We need the housing of a NEMA 5-15 outlet that pushes into a rack power strip's steel wall from outside and stays there. Take the wall's outer face and the middle of its hole as datum. The hole is 36.3 × 26.3 mm before a 0.07 mm coat, with a notch 1.2 mm deep and 2.4 mm wide at one short end, 9 mm off the middle. The coated wall varies from 1.54 to 1.82 mm.

Blades of 6.35 × 1.52 mm enter at x = -5.2, y = ±6.35, and a 4.75 mm earth pin at x = 6.7, y = 0. Behind them sit three sprung contacts, up to 9.6 mm across and 22.3 mm tall. Their feet rest 23 mm behind the datum, and their tails leave at x = ±14.1. A separate cap closes that end. Plugs push with up to 130 N, pull with up to 73 N and get rocked sideways. It is mains, so the housing mustn't feed a fire. Quantity: 240,000 a year.

Flame-retardant polycarbonate is tough enough for snap tongues and suits injection moulding, here with a slide at each tongue.

The flange overlaps the wall outside. Inside, two tongues, 8 mm wide and 14 mm long, catch behind it. Passing the hole bends each by about 1 mm: 3 × 1.5 × 1 / (2 × 13.6²) = 1.2 % strain. The catches start 1.75 mm behind the flange and slope by 20°, so they also latch on the thickest wall. The slope pushes the tongues inwards under load, so the hold needs a pull test. A key fits the notch, and line and neutral can't change places.

Partitions give each contact its own chamber, and the tails leave through bays behind the tongues. Collars deepen the blade slots to 3.2 mm to guide the plug. Ribs behind the blade contacts' lips stop the leaves when a plug is rocked. Notches 1 mm deep at the open end hold the contacts' feet.

CAD program (CadQuery, mm):

```python
"""Outlet body."""

import math
import cadquery as cq

SHEET = 1.5
WING = SHEET + 0.25  # where the tongues catch behind the coated sheet
BLADE_X, BLADE_Y, EARTH_OFF = -5.2, 12.7 / 2, 11.9
EARTH_X = BLADE_X + EARTH_OFF
LINE_SLOT, NEUTRAL_SLOT, BLADE_SLOT, EARTH_SLOT = 7, 8.4, 2, 5.3
POLES = [(BLADE_X, BLADE_Y), (BLADE_X, -BLADE_Y), (EARTH_X, 0)]  # line, neutral, earth
BODY_L, BODY_W, BODY_H, WALL, DRAFT = 36, 26, 23, 1.4, 0.6
KEY_Y = 9
KEY_W = 2
KEY_H = 1.2
KEY_L = 5
FACE_T, FACE_RIM, GUIDE_H, GUIDE_T = 2, 2, 1.2, 1.2
INSIDE_L, INSIDE_W, ROOM_R = 32.8, 22.8, 0.7
CHAMBER_L, EARTH_CHAMBER_W, PARTITION = 9.2, 11, 1.8
CHAMBER_END = CHAMBER_L / 2 - BLADE_X
PARTITION_X = BLADE_X + (CHAMBER_L + PARTITION) / 2
BAY_L = INSIDE_L / 2 - CHAMBER_END - WALL
BAY_X = (INSIDE_L - BAY_L) / 2  # a bay behind each snap tongue, through which the tails leave
STOP_Y, STOP_T, STOP_PITCH, STOP_H, STOP_RAMP = 3.6, 1.2, 4, 7, 3  # ribs 1.2 behind the lips centre the leaves and stop them at 440 MPa
SEAT_X, SEAT_T = 3.6, 1.8  # rib that bears on the earth contact's lug
TONGUE_W, TONGUE_L, TONGUE_GAP = 8, 14, 1.2
BARB, BARB_L, BARB_RAMP = 1.05, 4, 20  # the catch slopes, so that it also latches behind a thick sheet with a thick coat
STRIP = 1
FOOT_W = 3.6
LUG = 1.5
FOOT_PLAY = 0.1
BUS_DROP, EARTH_DROP = 7, 12  # from the contacts' feet back to the bars that join their tails; the housing's shape doesn't use them
BLADE = {"width": 8, "leaf": 13.8, "lean": 15, "drop": BUS_DROP}
EARTH = {"width": 5, "leaf": 15, "lean": 8.5, "drop": EARTH_DROP}  # 13 N a leaf on a pin of 4.75; it stands 1 ahead of the blade contacts


def rounded_block(length, width, radius, height, taper=DRAFT):
    """A drafted block with rounded corners, centred on the origin."""
    outline = cq.Sketch().rect(length, width).vertices().fillet(radius)
    return cq.Workplane("XY").placeSketch(outline).extrude(height, taper=taper)


def outlet_rooms():
    """The hollows of an outlet, open to the rear: three contact chambers, two cored corners and two bays."""
    blade_w, corner_w = (INSIDE_W - WALL) / 2, (INSIDE_W - EARTH_CHAMBER_W) / 2 - WALL
    earth_l = CHAMBER_END - PARTITION_X - PARTITION / 2
    earth_x = CHAMBER_END - earth_l / 2
    blade_y, corner_y = (INSIDE_W - blade_w) / 2, (INSIDE_W - corner_w) / 2
    rooms = cq.Workplane("XY")
    for x, y, length, width in [
        (BLADE_X, blade_y, CHAMBER_L, blade_w),
        (BLADE_X, -blade_y, CHAMBER_L, blade_w),
        (earth_x, 0, earth_l, EARTH_CHAMBER_W),  # its walls stop the earth contact's leaves
        (earth_x, corner_y, earth_l, corner_w),
        (earth_x, -corner_y, earth_l, corner_w),
        (BAY_X, 0, BAY_L, INSIDE_W),
        (-BAY_X, 0, BAY_L, INSIDE_W),
    ]:
        room = rounded_block(length, width, ROOM_R, BODY_H).faces(">Z").edges().fillet(0.4)
        rooms = rooms.union(room.translate((x, y, -BODY_H)))
    return rooms


def leaf_stops():
    """Two ribs behind each leaf of a blade contact, with ramps that lead it in."""
    side = [(STOP_Y, 0), (STOP_Y + 0.05, STOP_RAMP - STOP_H), (STOP_Y + STOP_RAMP, -STOP_H)]
    gap = (
        cq.Workplane("YZ")
        .polyline(side + [(-y, z) for y, z in reversed(side)])
        .close()
        .extrude(STOP_PITCH, both=True)
    )
    return (
        cq.Workplane("XY")
        .pushPoints([(-STOP_PITCH / 2, 0), (STOP_PITCH / 2, 0)])
        .rect(STOP_T, INSIDE_W / 2)
        .extrude(-STOP_H, taper=DRAFT)
        .cut(gap)
    )


rooms, stops = outlet_rooms(), leaf_stops()

body = (
    rounded_block(BODY_L + 2 * FACE_RIM, BODY_W + 2 * FACE_RIM, 2.5, FACE_T, taper=3)
    .faces(">Z")
    .edges()
    .fillet(0.6)
)
body = body.union(rounded_block(BODY_L, BODY_W, 1.5, -BODY_H))

key = cq.Workplane("XY").rect(2 * KEY_H, KEY_W).extrude(-KEY_L, taper=DRAFT)
body = body.union(key.translate((BODY_L / 2, KEY_Y, 0))).cut(rooms)

for x, y in POLES[:2]:
    body = body.union(stops.translate((x, y, 0)))

# collars that deepen the blades' slots
collars = (
    cq.Workplane("XY")
    .pushPoints(POLES[:2])
    .rect(CHAMBER_L, BLADE_SLOT + 2 * GUIDE_T)
    .extrude(-GUIDE_H)
)
body = body.union(collars)

# rib over the earth contact's lug
seat = rounded_block(SEAT_X - PARTITION_X, SEAT_T, 0.5, -BODY_H)
body = body.union(seat.translate(((PARTITION_X + SEAT_X) / 2, 0, 0)))

# notches in which the cap clamps the contacts' feet
for (x, y), form in zip(POLES, (BLADE, BLADE, EARTH)):
    lug, bay = x - math.copysign(form["width"] / 2 + LUG + FOOT_PLAY, x), math.copysign(BAY_X, x)
    notch = (
        cq.Workplane("XY", origin=((lug + bay) / 2, y, -BODY_H))
        .rect(abs(bay - lug), FOOT_W + 2 * FOOT_PLAY)
        .extrude(STRIP)
    )
    body = body.cut(notch)

# NEMA 5-15R slots
for (x, y), length in zip(POLES, (LINE_SLOT, NEUTRAL_SLOT)):
    slot = cq.Workplane("XY", origin=(x, y, 0)).rect(length, BLADE_SLOT).extrude(FACE_T, both=True)
    body = body.cut(slot)
earth_r = EARTH_SLOT / 2
earth_slot = (
    cq.Workplane("XY", origin=(EARTH_X, 0, 0))
    .moveTo(0, earth_r)
    .threePointArc((-earth_r, 0), (0, -earth_r))
    .lineTo(earth_r, -earth_r)
    .lineTo(earth_r, earth_r)
    .close()
    .extrude(FACE_T, both=True)
)
body = body.cut(earth_slot)
body = (
    body.faces(">Z")
    .edges(cq.selectors.BoxSelector((-12, -10, FACE_T - 0.1), (12, 10, FACE_T + 0.1)))
    .chamfer(0.4)
)

# slots that free the snap tongues
foot, inner, outer = -WING - TONGUE_L, TONGUE_W / 2, TONGUE_W / 2 + TONGUE_GAP
tongue_slot = (
    cq.Workplane("YZ")
    .workplane(offset=BAY_X)
    .polyline([
        (-outer, foot),
        (-inner, foot),
        (-inner, -WING),
        (inner, -WING),
        (inner, foot),
        (outer, foot),
        (outer, -WING + TONGUE_GAP),
        (-outer, -WING + TONGUE_GAP),
    ])
    .close()
    .extrude(BAY_L)
)
body = body.cut(tongue_slot).cut(tongue_slot.mirror("YZ"))

# barbs that catch behind the steel wall
end, crest = BODY_L / 2, -WING - BARB * math.tan(math.radians(BARB_RAMP))
barb = (
    cq.Workplane("XZ")
    .polyline([
        (end - 0.5, -WING),
        (end - 0.5, crest - BARB_L),
        (end + BARB, crest - 0.5),
        (end + BARB, crest),
        (end, -WING),
    ])
    .close()
    .extrude(TONGUE_W / 2, both=True)
)
body = body.union(barb).union(barb.mirror("YZ"))

result = body
```
